The drive units of a transfer cart hang on hinges inside its frame. Each hinge end is a block that bolts up against a seat on a main beam. Datum: the beam's inner face (x = 0, inwards positive), the hinge line (y = 0) and the seat's lower face (z = 0).

- Block: 50 wide across and 100 long, centred at x = 69.5. Two M12 screws come up at y = ±35, and an 8 mm dowel at y = 0. The screws reach 20 mm past the seat's face.
- Load at the hinge axis, 33 mm below the face: up to 5.5 kN vertical, 3.6 kN lengthwise and 4.5 kN across.
- The swing arm moves beyond x = 100.
- A cover lies at z = 25.
- All seats on the cart must lie in one plane with the casters' seats.
- 96 a year.

The seat is a short cantilever from the beam, so bending at the weld sets its thickness. The worst moment is 5.5 x 69.5 + 4.5 x 45 = 585 N m. A plate 110 long and 25 thick has 11,500 mm³, which gives 51 MPa in S355. It also fills the height up to the cover and leaves the M12 screws their 20 mm of thread.

It reaches 95 mm inwards. That covers the whole block and stays 5 mm clear of the arm. The length of 110 gives the block 5 mm to spare at each end.

Welding pulls a small plate out of level. So it is flame cut 5 mm too thick, welded in, and faced on the portal mill together with the other seats. The M12 threads and the reamed dowel hole follow, both right through, so chips fall out.

CAD program (CadQuery, mm):

```python
"""Hinge seat. Here x runs outwards: the beam's inner face is x = 0, and the seat lies at negative x."""

import cadquery as cq

PLATE = 25
WELL = 250  # half the width between the main beams
DOWEL_D = 8
BLOCK_X = 180
BLOCK_W = 50
BLOCK_PITCH = 70
END_FLOAT = 0.5
HINGE_SEAT_L = 110
SIDES = (-1, 1)

seat_w = WELL - BLOCK_X + BLOCK_W / 2
hole_x = BLOCK_X + END_FLOAT - WELL

seat = (
    cq.Workplane("XY", origin=(-seat_w, 0, 0))
    .box(seat_w, HINGE_SEAT_L, PLATE, centered=(False, True, False))
    .faces(">Z")
    .workplane(origin=(0, 0, PLATE))
    .pushPoints([(hole_x, a * BLOCK_PITCH / 2) for a in SIDES])
    .hole(12)
    .pushPoints([(hole_x, 0)])
    .hole(DOWEL_D)
)

result = seat
```
